Fixed proximity switches tell our robot track that the carriage nears its end. The carriage needs a target for them, one at each end, 200 a year; one part should fit both.

Datum: the corner of the carriage's side bar where its inner side, end face and underside meet. The side is a flat steel face 52 mm high. The switches are 12 mm across and look upward. Their axis is 30 mm from that face, and their sensing faces lie 38 mm below the underside; they see steel up to 4 mm away. A switch must trip while still 25 mm ahead of the end face, and stay tripped for the next 125 mm of travel.

A striker plate on the end face is in the way: it stands 10 mm forward, 20 mm past the inner side, and hangs 23 mm below the underside. At full squeeze of the buffers, a fixed plate is 40 mm ahead of the end face. Speed is 1 m/s.

The switch has to trip ahead of the carriage's own end, and the striker blocks the direct way there. The target therefore hangs low and reaches forward beneath the striker.

It is an angle of 3 mm S235 sheet. The upright leg is 140 mm long, ends flush with the end face and is held by two M6 screws. The horizontal blade lies 2 mm above the switches, half of their range, and 10 mm under the striker. Only the blade runs on, 25 mm past the leg at each end, which puts the trip point where it is wanted. At full squeeze of the buffers it is still 15 mm from the fixed plate.

The blade is 190 mm long, so the switch stays covered for the 125 mm that follow with 65 to spare. It reaches from 14 to 42 mm off the face, past both sides of the switch.

Being symmetrical, it fits either end. Laser-cut, folded once, tumbled and zinc-plated.

The part in CadQuery (millimetres):

```python
"""Trip flag.

x runs out from the side bar's inner side, y along the travel and z up. The origin lies on that side at the flag's mid-length,
70 behind the bar's end face and 36 below its underside, level with the blade's lower face."""

import cadquery as cq

CLEAR = {3: 3.4, 4: 4.5, 5: 5.5, 6: 6.6, 8: 9, 10: 11, 12: 13.5, 16: 17.5, 20: 22}  # ISO 273 medium
SHEET = 3
FLAG_L = 140
BLADE_L, BLADE_X = 190, 14  # the blade reaches on under the striker, and leaves the buffer 25 of stroke
FLAG_W, FLAG_H = 42, 60
FLAG_HOLES = [(-12, 47), (12, 47)]

# folded sheet
bracket = (
    cq.Workplane("XZ")
    .polyline([(0, 0), (FLAG_W, 0), (FLAG_W, SHEET), (SHEET, SHEET), (SHEET, FLAG_H), (0, FLAG_H)])
    .close()
    .extrude(FLAG_L / 2, both=True)
)
bracket = bracket.edges("|Y").edges(cq.selectors.NearestToPointSelector((SHEET, 0, SHEET))).fillet(SHEET)
bracket = bracket.edges("|Y").edges(cq.selectors.NearestToPointSelector((0, 0, 0))).fillet(2 * SHEET)

holes = cq.Workplane("YZ").pushPoints(FLAG_HOLES).circle(CLEAR[6] / 2).extrude(SHEET)

blade = cq.Workplane("XY", origin=(BLADE_X, 0, 0)).box(
    FLAG_W - BLADE_X, BLADE_L, SHEET, centered=(False, True, False)
)

result = bracket.cut(holes).union(blade)
```
